The elbow joins a robot arm's third joint to its forearm and leads the wires round the corner. 400 are needed a year.

- Two axes cross at right angles at the datum. The joint's seam lies 48 mm along the first, the forearm's 54 mm along the second.
- The joint offers a socket of 75 mm bore, 10.5 deep, 90 mm overall, with fourteen M4 countersunk clearance holes. The forearm's is 68 mm, 8.5 deep, 80 mm overall, with fourteen M3. A silicone band makes up the outer 1.5 mm of each socket and seals its screws.
- On the floor of the joint's socket stand sixteen M3 cap heads, 3 mm high and reaching out to 59.5 mm diameter.
- The holes lean 25° toward the seam. Their axes pass 41.6 mm from the socket's axis at 5.2 mm inside the seam (M4), and 37.1 mm at 4.2 mm (M3).
- Each socket has a 3 mm dowel hole in its floor, at radius 34.5 and 31, midway between two screws. Seen from the joint with the forearm up, both holes lie to the right.
- Emergency stops put 143 N m about the first axis and 70 N m about the second.
- It hangs far out on the arm, so weight counts. Splashes must stay out.

The piece is a hollow tee, closed at its far end, with a spigot for each socket. Its inside is wider than either opening, so it is sand cast in A356 round one core, with a print through each spigot. At 400 a year, sand moulds keep up without the cost of a metal die.

The main walls are about 4.4 to 5.5 mm, and the closed end is domed. Toward each seam the inside narrows, to 60 mm bore at the joint and 56 at the forearm. The root there is 15 and 12 mm thick, and the leaning screws find their thread in the spigot just beyond it. Those heavy roots would shrink last and leave pores, so each gets a riser.

The casting is heat treated to T6 before it is machined. Both spigots are then milled, to 74.94 and 67.94 mm, 0.06 under their sockets. They are 10 and 8 mm long, half a millimetre short of the socket floors, so that the seams close first. A dowel in each spigot sets the angle.

The model, in build123d:

```python
"""Elbow. Its z runs toward the joint and its y toward the forearm. Of the joints' data below, only the couplings shape it."""

from dataclasses import dataclass
from functools import cache
from math import cos, hypot, radians, sin, sqrt
from build123d import *

RATIO, EFFICIENCY = 101, 0.7  # 200 and 202 teeth, flexspline held
DRAG = 0.05  # N m that a rotor loses in its seals and bearings
SLIP = 0.06
PILOT = 0.02
DOWEL_PRESS = 0.02
LEAD_IN = 0.5
PITCH = {2: 0.4, 2.5: 0.45, 3: 0.5, 4: 0.7, 5: 0.8, 6: 1, 8: 1.25}
SUNK_HEAD = 2.24  # ISO 10642, times the thread
SCREW_LEAN = 25
BAND_RECESS = 1.5
RUNNING_GAP = 0.5
SPIGOT_WALL, SPIGOT_MOUTH = 6, 3.5  # the mouth clears the heads of the output's screws
DOWEL = 3
DOWEL_SEAT = 5


@dataclass(frozen=True)
class Coupling:
    """A spigot, its socket and their leaning screws, which a silicone band covers"""
    r: float
    band: float
    screw: int
    screw_length: int
    screws: int

    rim = property(lambda c: c.r - BAND_RECESS)
    wall = property(lambda c: 1.5 * c.screw)
    socket = property(lambda c: c.rim - c.wall)
    spigot = property(lambda c: c.socket - SLIP / 2)
    mouth = property(lambda c: c.socket - SPIGOT_WALL)
    bore = property(lambda c: c.socket - c.wall - 1.5)
    dowel_r = property(lambda c: c.socket - SPIGOT_WALL / 2)
    depth = property(lambda c: c.band - 1.5)
    length = property(lambda c: c.band - 2)
    tapped = property(lambda c: c.screw_length + 5 * PITCH[c.screw])
    well = property(lambda c: round(SUNK_HEAD * c.screw + 0.05, 1))
    head_r = property(lambda c: c.rim - c.well / 2 * sin(radians(SCREW_LEAN)))
    head_z = property(lambda c: c.band / 2 - 0.8)


WALL = 4
BLEND_WRAP = 82
CROWN_WIDTH = 9
CREST_WIDTH = 2
RECESS_SLOPE = 3
FLANGE_PLATE = 5.5
CORD = 1
SEAL_PLATE = 3
CAN_FLANGE = 3
CAN_WALL = 4
RETAINER_THICK = 2
RETAINER_SINK = 0.2
HUB_HEIGHT = 16
STACK = 62  # motor can to cap panel
BRIDGE_LEG = 22
BRIDGE_FLOOR = 6
ENCODER_WIDTH = 4
ENCODER_GAP = 0.5
READER_THICK = 2.5
READING = READER_THICK + ENCODER_GAP
BRIDGE_BEHIND = BRIDGE_LEG + BRIDGE_FLOOR
TUBE_BEHIND = BRIDGE_BEHIND + READING + ENCODER_WIDTH + 0.5


@dataclass(frozen=True)
class Gear:
    """Hat-type strain wave set with its crossed roller bearing"""
    size: int
    od: float
    length: float
    width: float
    ring_pcd: float
    screws: int
    ring_screws: int
    case_screw: int
    ring_screw: int
    rated: float  # at 2000 rpm
    average: float  # the most that it bears without a rest
    peak: float  # at each start and stop
    momentary: float  # in an emergency stop
    grams: tuple  # flexspline, circular spline, wave generator, outer ring, inner ring
    spline_o_ring: tuple  # bore and cord, midway between the teeth and the screw holes

    pitch_r = property(lambda g: g.size * 1.27)
    bolt_r = property(lambda g: g.od / 2 - 3)
    ring_r = property(lambda g: g.od / 2 - 10)
    race_r = property(lambda g: g.ring_r + 1)
    rim_r = property(lambda g: g.od / 2 - 7)
    case_o_ring = property(lambda g: g.od - 13)


@dataclass(frozen=True)
class Motor:
    """Frameless motor of 18 slots and 20 poles"""
    od: int
    stack: int
    overhang: float
    gap_d: float
    bore: float
    rim: float
    torque: float
    amps: float
    grams: tuple  # wound stack, end turns, magnet rotor

    room_r = property(lambda m: m.od / 2 - m.rim + 0.7)


@dataclass(frozen=True)
class Brake:
    """Spring-applied disc brake. It holds 1.5 times the joint's weight load or more, and slips under the reducer's momentary torque"""
    r: float
    torque: float
    watts: int
    grams: float

    bolt_r = property(lambda b: b.r + 4)


@dataclass(frozen=True)
class Size:
    name: str
    coupling: Coupling
    belly: float  # largest radius
    out: float  # to the output's seam
    branch: float  # to the branch's seam
    flare: tuple  # length of the branch's blend, toward the output and toward the cap
    slant_z: float  # where the cap's cut crosses the axis
    cap: float  # to the face of the cap's panel
    cap_half: float  # half the width of the cap's end
    gear: Gear
    motor: Motor
    brake: Brake

    nose_z = property(lambda j: j.out - j.coupling.band - RUNNING_GAP)
    nose_r = property(lambda j: (j.gear.od + PILOT) / 2)  # centres flexspline and output bearing, bored in line with the can's seat
    gear_z = property(lambda j: j.out - j.coupling.depth - FLANGE_PLATE)
    race_z = property(lambda j: j.gear_z - j.gear.width - 1)
    flex_z = property(lambda j: j.gear_z - j.gear.length)
    seat_z = property(lambda j: j.flex_z - SEAL_PLATE - CAN_FLANGE)
    stack_z = property(lambda j: j.seat_z - 0.5 - j.motor.overhang - j.motor.stack)
    back_z = property(lambda j: STACK - j.cap)
    bearing_z = property(lambda j: j.back_z + RETAINER_SINK + RETAINER_THICK)
    can_r = property(lambda j: j.motor.od / 2 + CAN_WALL)
    lead_r = property(lambda j: j.brake.r + 3)
    cam_z = property(lambda j: j.gear_z - j.gear.width)
    tube_length = property(lambda j: j.gear_z + HUB_HEIGHT - j.back_z + TUBE_BEHIND)
    torque = property(lambda j: int(min(j.gear.average, (j.motor.torque - DRAG) * RATIO * EFFICIENCY)))
    panel_half = property(lambda j: j.cap_half - CROWN_WIDTH - CREST_WIDTH - RECESS_SLOPE)


MEDIUM = Size("Medium", Coupling(r=45, band=12, screw=4, screw_length=12, screws=14),
              belly=47, out=66, branch=58, flare=(7, 16), slant_z=-41, cap=80, cap_half=42.5,
              gear=Gear(17, od=80, length=26.5, width=6.5, ring_pcd=54, screws=12, ring_screws=16, case_screw=35, ring_screw=16,
                        rated=31, average=51, peak=70, momentary=143, grams=(53, 64, 42, 235, 187), spline_o_ring=(46, CORD)),
              motor=Motor(60, 14, overhang=4.5, gap_d=43, bore=33, rim=1.8, torque=0.7, amps=6.4, grams=(124, 47, 62)), brake=Brake(23.5, torque=0.6, watts=6, grams=135))
SMALL = Size("Small", Coupling(r=40, band=10, screw=3, screw_length=10, screws=14),
             belly=41.5, out=66, branch=50, flare=(12, 11), slant_z=-32, cap=74, cap_half=38,
             gear=Gear(14, od=70, length=23.5, width=6, ring_pcd=44, screws=8, ring_screws=8, case_screw=30, ring_screw=16,
                       rated=10, average=14, peak=36, momentary=70, grams=(43, 42, 20, 172, 116), spline_o_ring=(38, 0.6)),
             motor=Motor(50, 8, overhang=4, gap_d=35, bore=26, rim=1.6, torque=0.25, amps=3.4, grams=(55, 28, 28)), brake=Brake(21, torque=0.3, watts=5, grams=100))
ELBOW_MOUTH, ELBOW_END, ELBOW_BRANCH, ELBOW_BELLY, ELBOW_ROUND, ELBOW_FLARE = 48, 57, 54, 47, 14, (6, 2)
ELBOW_CROWN = 4
TUBE_WALL = 4.5
DOWN = (Align.CENTER, Align.CENTER, Align.MAX)


def polar(r, angle, z=0):
    return (r * cos(radians(angle)), r * sin(radians(angle)), z)


def radial(r, angle, z):
    """A place on a cylinder, its z pointing outward."""
    return Rot(0, 0, angle) * Pos(r, 0, z) * Rot(0, 90, 0)


def chamfered(corners):
    """The points of an outline whose corners are (r, z) or (r, z, chamfer)."""
    points = []
    for k, (r, z, *size) in enumerate(corners):
        if not size:
            points.append((r, z))
            continue
        for other in (corners[k - 1], corners[(k + 1) % len(corners)]):
            share = size[0] / hypot(other[0] - r, other[1] - z)
            points.append((r + (other[0] - r) * share, z + (other[1] - z) * share))
    return points


def section(corners, plane=Plane.XZ):
    """Half the section of a turned shape."""
    with BuildSketch(plane) as sketch:
        with BuildLine():
            Polyline(chamfered(corners), close=True)
        make_face()
    return sketch.sketch


AROUND = range(90, 450, 10)


def loop(points):
    return Wire([Edge.make_spline(points, periodic=True, parameters=list(range(len(points) + 1)))])


def coupling_screws(c, sink=0):
    """Where the socket's countersinks begin, each z pointing out along its screw."""
    return [radial(c.head_r, 360 * (k + 0.5) / c.screws, c.head_z) * Rot(0, -SCREW_LEAN, 0) * Pos(0, 0, -sink) for k in range(c.screws)]


def spigot(c):
    with BuildPart() as part:
        revolve(section([(0, 0), (c.spigot, 0), (c.spigot, c.length, LEAD_IN), (c.mouth, c.length), (c.mouth, c.length - SPIGOT_MOUTH), (0, c.length - SPIGOT_MOUTH)]), Axis.Z)
    return part.part


def spigot_holes(c):
    with BuildPart() as holes:
        with Locations(*coupling_screws(c)):
            Cylinder(c.screw / 2, c.tapped, align=DOWN)
        with Locations((c.dowel_r, 0, c.length)):
            Cylinder((DOWEL - DOWEL_PRESS) / 2, DOWEL_SEAT, align=DOWN)
    return holes.part


UNDERSIDE = Plane(origin=(0, 0, 0), x_dir=(0, -1, 0), z_dir=(-1, 0, 0))  # holds the axis, on the side away from the branch


def branch_seam(length):
    return Pos(0, length, 0) * Rot(-90, 0, 0)


def saddle(radius, r, length, flare):
    """A branch along +y, lofted from its round seam until it runs out into a barrel of radius(z)."""
    def point(angle, t):
        x, z, _ = polar(r, angle)
        foot_z = z * (1 + (flare[0] * (r + z) + flare[1] * (r - z)) / (2 * r * r))
        foot_y, foot_x, _ = polar(radius(foot_z) - 0.2, BLEND_WRAP * x / r)
        seam, crotch, foot = Vector(x, length, z), Vector(x, sqrt(radius(z) ** 2 - x * x), z), Vector(foot_x, foot_y, foot_z)
        return seam * (1 - t) ** 2 + crotch * 2 * t * (1 - t) + foot * t * t

    rows = [loop([point(a, k / 6) for a in AROUND]) for k in range(7)]
    root = loop([(0.8 * p.X, 0, 0.9 * p.Z) for p in (point(a, 1) for a in AROUND)])
    faces = [Face(rows[0]), *Shell.make_loft(rows).faces(), *Shell.make_loft([rows[-1], root], ruled=True).faces(), Face(root)]
    return Solid(Shell(faces)).fix()


def branch_room(c, length, past):
    wide = c.r - WALL - 1
    with BuildPart() as room:
        revolve(section([(0, 0), (wide, 0), (wide, length - 12), (c.bore, length - 4), (c.bore, length + c.length + past), (0, length + c.length + past)], Plane.XY), Axis.Y)
    return room.part


def elbow_r(z):
    return ELBOW_BELLY - (ELBOW_BELLY - MEDIUM.coupling.r) * ((z + 15) / (ELBOW_MOUTH + 15)) ** 2


ELBOW_SEAMS = [(MEDIUM.coupling, Pos(0, 0, ELBOW_MOUTH)), (SMALL.coupling, branch_seam(ELBOW_BRANCH))]


@cache
def elbow_skin():
    branch = saddle(elbow_r, SMALL.coupling.r, ELBOW_BRANCH, ELBOW_FLARE)
    with BuildPart() as skin:
        with BuildSketch(UNDERSIDE) as outline:
            with BuildLine():
                side = ThreePointArc([(elbow_r(z), z) for z in (ELBOW_CROWN / 2 - ELBOW_END, 0, ELBOW_MOUTH)])
                crown = TangentArc((0, -ELBOW_CROWN / 2 - ELBOW_END), side @ 0, tangent=(1, 0))
                Polyline(side @ 1, (0, ELBOW_MOUTH), crown @ 0)
            make_face()
            fillet(outline.vertices().sort_by_distance(side @ 0)[0], ELBOW_ROUND)
        revolve(axis=Axis.Z)
        add(branch)
    return skin.part


def elbow_room(past=1):
    c, wide, floor = MEDIUM.coupling, MEDIUM.coupling.r - WALL + 0.5, TUBE_WALL - ELBOW_END
    top = ELBOW_MOUTH + c.length + past
    branch = branch_room(SMALL.coupling, ELBOW_BRANCH, past)
    with BuildPart() as room:
        revolve(section([(0, floor), (wide, floor), (wide, ELBOW_MOUTH - 16), (c.bore, ELBOW_MOUTH - 4), (c.bore, top), (0, top)], UNDERSIDE), Axis.Z)
        fillet(room.edges().sort_by(Axis.Z)[0], ELBOW_ROUND - WALL)
        add(branch)
    return room.part


def point(frame, *p):
    return [round(v, 4) for v in (frame * Pos(*p)).position]


skin, room = elbow_skin(), elbow_room()
with BuildPart() as part:
    add(skin)
    for c, seam in ELBOW_SEAMS:
        add(seam * spigot(c))
        add(seam * spigot_holes(c), mode=Mode.SUBTRACT)
    add(room, mode=Mode.SUBTRACT)

result = part.part
```
